The end cap of a drone motor's rotating bell ties shaft, magnet ring and propeller together at up to 58,000 rpm. Measured along the axis from the motor's mounting face, the steel ring (15.5 mm outside, 13.9 mm bore) ends at 8.7 mm, and twelve bonded magnets, each 24° wide and 0.8 mm thick, end inside it at 7.6 mm. The shaft's flange stops the cap at 9.2 mm, and its 2.02 mm collar runs on to 11.9 mm; the 12 mm stator ends at 7.4 mm, and its windings reach 8.5 mm and need cooling air. The propeller seats at 12 mm on an 8.6 mm face, with two M2 screws 5 mm apart that enter by 2 mm, and takes up to 10 mN·m. Yearly need: 20,000.

At 58,000 rpm everything has to run true, so spigot, recess and shaft bore are turned in one chucking from 6061-T6. Vents, threads and magnet pockets are milled, then the cap is anodised.

The 2.00 mm bore presses on the 2.02 mm collar and is 2.8 mm long. A 13.92 mm spigot centres the steel ring with 0.02 mm of press, and a rim at 8.7 mm stops it.

Twelve pockets of 25° cut the spigot's end into teeth 0.8 mm high. They space the 24° magnets while the adhesive cures, so no jig is needed for that. The teeth reach down past the stator's end, and their 12.4 mm inside diameter clears it by 0.2 mm all round.

The floor lies at 9.2 mm, 0.7 mm clear of the windings. Six curved vents, 1.7 mm wide, let air through outside the propeller's seat. The two M2 threads run right through, which gives the screws 2 mm of grip with room at their ends. Only 0.5 mm of metal remains between each thread and the bore. The propeller loads it little, at 10 / 5 = 2 N a screw, but the press loads it hard: it stretches the bore by nearly 0.02 / 2 = 1%, and 6061-T6 yields at 276 / 69,000 = 0.4%. So the metal there yields as the shaft goes in. It breaks only at about 10%, so it still grips, but a cap that has been pressed off its shaft must not be used again.

The model, in CadQuery:

```python
"""Bell cap."""

import math

import cadquery as cq

M2 = 2
BELL_D, BELL_BORE, BELL_Z, BELL_H = 15.5, 13.9, 3.9, 4.8
MAGNETS = 12
MAGNET_T = 0.8
MAGNET_H = 3.2
CAP_RIM, SPIGOT_H, SPIGOT_BORE, CAP_FLOOR, CAP_TOP, CAP_FACE_D, CAP_BOSS = 1, 1.1, 12.4, 9.2, 12, 8.6, 1
RING_PRESS = 0.02  # centres the ring on the cap's spigot; the magnets' epoxy bonds it there
COMB_H, POCKET_ARC = 0.8, 25  # teeth on the spigot space the magnets
VENTS, VENT_R, VENT_W, VENT_ARC = 6, 5.3, 1.7, 24
PROP_SCREWS = 5  # standard T-mount: a 1.5 shaft and two M2, 5 apart
COLLAR_D = 2
EDGE = 0.15
BELL_TOP = BELL_Z + BELL_H
MAGNET_TOP = BELL_TOP - SPIGOT_H


def turned(profile):
    """A body of revolution from its half section (radius, height)."""
    return cq.Workplane("XZ").polyline(profile).close().revolve(360, (0, 0, 0), (0, 1, 0))


def sector(radius, depth, height, arc):
    """A piece of a ring about +x, inside that radius and under z = 0."""
    return (
        cq.Workplane("XZ")
        .moveTo(radius - depth / 2, -height / 2)
        .rect(depth, height)
        .revolve(arc, (0, 0, 0), (0, 1, 0))
        .rotate((0, 0, 0), (0, 0, 1), -arc / 2)
    )


def arc_slot(radius, width, arc, height):
    """A round-ended slot along an arc about +x, standing on z = 0."""
    c, s = math.cos(math.radians(arc / 2)), math.sin(math.radians(arc / 2))
    inner, outer = radius - width / 2, radius + width / 2
    return (
        cq.Workplane("XY")
        .moveTo(inner * c, -inner * s)
        .threePointArc((inner, 0), (inner * c, inner * s))
        .tangentArcPoint((outer * c, outer * s), relative=False)
        .threePointArc((outer, 0), (outer * c, -outer * s))
        .tangentArcPoint((inner * c, -inner * s), relative=False)
        .close()
        .extrude(height)
    )


spigot, foot, bore = (BELL_BORE + RING_PRESS) / 2, MAGNET_TOP - COMB_H, COLLAR_D / 2
cap = turned([(bore, CAP_FLOOR + 0.1), (bore + 0.1, CAP_FLOOR), (SPIGOT_BORE / 2, CAP_FLOOR), (SPIGOT_BORE / 2, foot), (spigot - EDGE, foot), (spigot, foot + EDGE),
              (spigot, BELL_TOP), (BELL_D / 2, BELL_TOP), (BELL_D / 2, BELL_TOP + CAP_RIM), (CAP_FACE_D / 2, CAP_TOP - CAP_BOSS), (CAP_FACE_D / 2, CAP_TOP), (bore, CAP_TOP)])

pocket = sector(BELL_D / 2, 2 * MAGNET_T, MAGNET_H, POCKET_ARC).translate((0, 0, MAGNET_TOP))
for k in range(MAGNETS):
    cap = cap.cut(pocket.rotate((0, 0, 0), (0, 0, 1), 360 * k / MAGNETS))

vent = arc_slot(VENT_R, VENT_W, VENT_ARC, CAP_TOP - CAP_FLOOR).translate((0, 0, CAP_FLOOR))
for k in range(VENTS):
    cap = cap.cut(vent.rotate((0, 0, 0), (0, 0, 1), 360 * k / VENTS + 180 / VENTS))

screws = (
    cq.Workplane("XY", origin=(0, 0, CAP_FLOOR))
    .pushPoints([(PROP_SCREWS / 2, 0), (-PROP_SCREWS / 2, 0)])
    .circle(M2 / 2)
    .extrude(CAP_TOP - CAP_FLOOR)
)
result = cap.cut(screws)
```
